This is the starboard propeller of a rescue buoy, driven directly by a submerged motor. Seen from behind, it turns clockwise to go ahead.

Measure aft from the end of the motor's cap, in mm. The shaft is 10 in diameter to 18.5, then M8 from 23.5 to 37 for a washer and lock nut. A 3 × 18 cross pin stands at 3.5. The duct's bore is at least 162.7, and the guard begins at 29.5 beside the duct's wall, at 36 elsewhere.

The motor gives 2.35 N·m at 4,200 rpm, and 3.4 N·m for seconds. We want the most pull at low speed, towing a swimmer at 2 m/s; count on 230 N at standstill. The motor also runs astern.

Sea water, with some sand. The propeller must come off with a spanner. 1,000 a year.

With pull at low speed as the aim, I choose a short pitch, 80 mm, on a diameter of 159 mm, which leaves about 2 mm to the duct.

It is injection-moulded in PA6-GF30, which salt doesn't corrode. The three blades each span at most 65° of the circle seen along the axis. They never overlap, so a plain two-part mould can part between them. A hub that widened by 0.6° toward the front all the way would stick in the front half, by up to 0.19 mm on the radius. So it narrows by 0.6° toward each end, over the last 5 mm. The 14 mm between are straight: there the parting slants from one blade's edge to the next, and a taper either way would catch in one of the halves. The mould is polished lengthwise along this stretch.

The root carries most. A third of 230 N, acting 39 mm out from the hub, makes 3.0 N·m. On a section about 24 mm long and 5.4 mm thick that is some 55 MPa, so the blades thicken steadily from tip to root. A sharp corner at the hub would at least double the stress there, to 110 MPa or more; that is about all the wet material bears. So a fillet of 2.5 mm leads each face of a blade into the hub. That leaves a factor of about 1.3, or some 70 MPa. The fillets run out toward the blade's edges, where bending stresses it little. Fatigue in warm water remains to be tested.

The hub is 34 mm across and 24 mm long, cored between three ribs to avoid a thick lump. A slot in its front face drops over the cross pin, which takes both torque and forward thrust. At 3.4 N·m the pin presses on the slot with about 21 MPa.

The part in build123d (millimetres):

```python
"""Right propeller. z runs forward along the shaft; the end of the motor's cap, from which the brief measures aft, is at z = 45."""

import math
from functools import cache
from build123d import *

HEIGHT = 260
PIN_D = 3
BEARING = (10, 26, 8)
DRIVE_PIN_Z = 41.5
PROP_R, PROP_PITCH, PROP_BLADES, HUB_R, HUB_ENDS = 79.5, 80, 3, 17, (20, 44)
BLADE = [(14, 9, 7), (26, 13, 5.8), (40, 15, 4.7), (54, 15, 3.7), (68, 13, 2.8), (81, 9, 2)]  # radius, half chord, thickness
ROOT_R, ROOT_ANGLE, ROOT_T = 2.5, 30.5, 6.2  # fillets at a blade's root; half its span there, and a thickness just inside its faces
SIDES = (1, -1)  # front and back of a blade


def turned(*profile):
    """A solid of revolution about z through points (radius, z)."""
    with BuildPart() as solid:
        with BuildSketch(Plane.XZ):
            Polygon(*profile, align=None)
        revolve(axis=Axis.Z)
    return solid.part


def level(z):
    return Plane.XY.offset(z)


def blade():
    """Lens sections on a helicoid of constant pitch."""
    middle, edge = sum(HUB_ENDS) / 2, 1.1
    wires = []
    for x, half, thick in BLADE:
        faces = [Edge.make_spline([Vector(x, f * half, middle + PROP_PITCH * math.atan2(f * half, x) / math.tau + side * (edge + (thick - edge) * (1 - f * f)) / 2)
                                   for f in (side * k / 3 for k in range(-3, 4))], parameters=list(range(7))) for side in SIDES]
        wires.append(Wire([faces[0], Edge.make_line(faces[0] @ 1, faces[1] @ 0), faces[1], Edge.make_line(faces[1] @ 1, faces[0] @ 0)]))
    return Solid.make_loft(wires) & Solid.make_cylinder(PROP_R, HEIGHT).rotate(Axis.Z, 180)


def root_fillets():
    """Lead a blade's two faces into the hub, and run out toward its edges; lofted through sections that contain the shaft's axis."""
    middle, edge, lean = sum(HUB_ENDS) / 2, 1.1, math.hypot(1, PROP_PITCH / (math.tau * HUB_R))
    wires = []
    for f in (k * 0.3 for k in range(-3, 4)):
        angle, r = f * ROOT_ANGLE, ROOT_R * (1 - f ** 4)
        z, half = middle + PROP_PITCH * angle / 360, (edge + (ROOT_T - edge) * (1 - f * f)) / 2
        front, back = [[Vector(HUB_R - 0.1 + r * (1 - math.sin(t)), 0, z + side * (half + lean * r * (1 - math.cos(t)))).rotate(Axis.Z, angle)
                        for t in (k * math.pi / 12 for k in range(7))] for side in SIDES]
        foot = Vector(HUB_R - 3, 0, z).rotate(Axis.Z, angle)  # buried in the hub
        wires.append(Wire([Edge.make_spline(front, parameters=list(range(7))), Edge.make_line(front[-1], foot), Edge.make_line(foot, back[-1]),
                           Edge.make_spline(back[::-1], parameters=list(range(7))), Edge.make_line(back[0], front[0])]))
    return Solid.make_loft(wires)


@cache
def make_right_propeller():
    aft, fore = HUB_ENDS
    bore = BEARING[0] / 2
    with BuildPart() as propeller:
        # straight along the blades, where the mould's parting slants, and narrower toward both ends
        add(turned((bore, aft), (HUB_R - 0.05, aft), (HUB_R, aft + 5), (HUB_R, fore - 5), (HUB_R - 0.05, fore),
                   (bore + 0.6, fore), (bore + 0.22, fore - 0.5)).rotate(Axis.Z, 60))
        with PolarLocations(0, PROP_BLADES):
            add(blade())
            add(root_fillets())
        with BuildSketch(level(fore)):  # cored between three ribs
            Circle(HUB_R - 3.5)
            Circle(9, mode=Mode.SUBTRACT)
            with PolarLocations(HUB_R - 6, PROP_BLADES):
                Rectangle(8, 3, mode=Mode.SUBTRACT)
        extrude(amount=aft + 4 - fore, taper=0.6, mode=Mode.SUBTRACT)
        with BuildSketch(level(fore)):  # slot for the drive pin, which also takes the thrust
            Rectangle(PIN_D + 0.3, 20)
        extrude(amount=DRIVE_PIN_Z - PIN_D / 2 - fore, taper=0.6, mode=Mode.SUBTRACT)
    return propeller.part


result = make_right_propeller()
```
